- Piston of a double-acting hydraulic cylinder that opens and closes a casting die: 55 mm bore, 80 bar.
- Between the gland and the cylinder's bottom there are 178 mm, of which 140 mm must remain as stroke.
- Rod: 32 mm in diameter, with a shoulder, then a 26 mm spigot with its own O-ring, then an M24 thread. From the shoulder to the thread's start is 14 mm.
- It carries a two-way seal for a groove of 44 mm diameter and 4.2 mm width, and two split guide rings, 55 × 52 × 6 mm.
- It pushes with 19 kN and pulls with 12.6 kN, at up to 250 mm/s in mineral oil.
- The rod must not unscrew in service.
- One per machine, 100 a year.

Stroke and cylinder leave exactly 38 mm of length, and everything has to fit into that. The piston is turned from C45 in one piece.

Its outside is 54.7 mm, 0.15 mm clear of the bore all round, so the guide rings touch the cylinder and the steel doesn't. The seal's groove sits in the middle, with a guide ring on each side. In the last 6 mm of closing, the front ring runs out over the recess of the cylinder's side port. There the gland, right in front of the piston, guides the rod, and the rear ring still guides the piston.

The rod enters from the front. Its shoulder bears on a ring of about 211 mm² round the spigot's hole, so 19 kN gives at most 90 MPa. The pull goes through about 18 mm of engaged M24 thread. The 26 mm counterbore receives the spigot, whose O-ring closes the leak path along the thread.

An M6 × 10 set screw locks the rod. Its hole lies in the floor of the rear guide groove, where the ring covers it. From the rod's thread to that floor there are 14 mm, so the screw ends 4 mm below the ring: the ring keeps it in the piston, but doesn't keep it tight. The screw must therefore go in with thread-locking adhesive, on threads free of oil.

The part in FreeCAD (millimetres):

```python
"""Clamp piston."""

import FreeCAD as App
import Part
from FreeCAD import Vector


def about(middle, size):
    return (middle - size / 2, middle + size / 2)


CLAMP_BORE = 55
ROD_THREAD = 24
ROD_SPIGOT = (26, 14)
PISTON_T = 38
GUIDE_RING = (1.5, 6)
GUIDE_RING_Z = (4, 28)
PISTON_SEAL = (5.5, 4.2)  # depth and width of its groove, ISO 7425-1
ROD_SCREW_Z = GUIDE_RING_Z[0] + GUIDE_RING[1] / 2 + 0.1


def turned(profile):
    """A profile of (radius, z) revolved about the z axis."""
    points = [Vector(r, 0, z) for r, z in profile]
    face = Part.Face(Part.makePolygon(points + points[:1]))
    return face.revolve(Vector(0, 0, 0), Vector(0, 0, 1), 360)


def groove(outer, root, span):
    """Round the z axis."""
    low, high = span
    return turned([(root / 2, low), (outer / 2 + 2, low), (outer / 2 + 2, high), (root / 2, high)])


def piston(bore):
    """With grooves for its seal and two guide rings; the rod goes in at the top."""
    r, (wall, width), (spigot, length) = bore / 2 - 0.15, GUIDE_RING, ROD_SPIGOT
    body = turned([(ROD_THREAD / 2, 0), (r - 1, 0), (r, 1), (r, PISTON_T - 1), (r - 1, PISTON_T), (spigot / 2 + 0.7, PISTON_T), (spigot / 2, PISTON_T - 2),
                   (spigot / 2, PISTON_T - length - 1), (ROD_THREAD / 2, PISTON_T - length - 1)])
    body = body.cut(groove(bore, bore - 2 * PISTON_SEAL[0], about(PISTON_T / 2, PISTON_SEAL[1])))
    for z in GUIDE_RING_Z:
        body = body.cut(groove(bore, bore - 2 * wall, (z, z + width + 0.2)))
    return body


bore = CLAMP_BORE

part = piston(bore)
part = part.cut(Part.makeCylinder(6 / 2, bore, Vector(0, 0, ROD_SCREW_Z), Vector(1, 0, 0)))

result = part
Part.show(result)
```
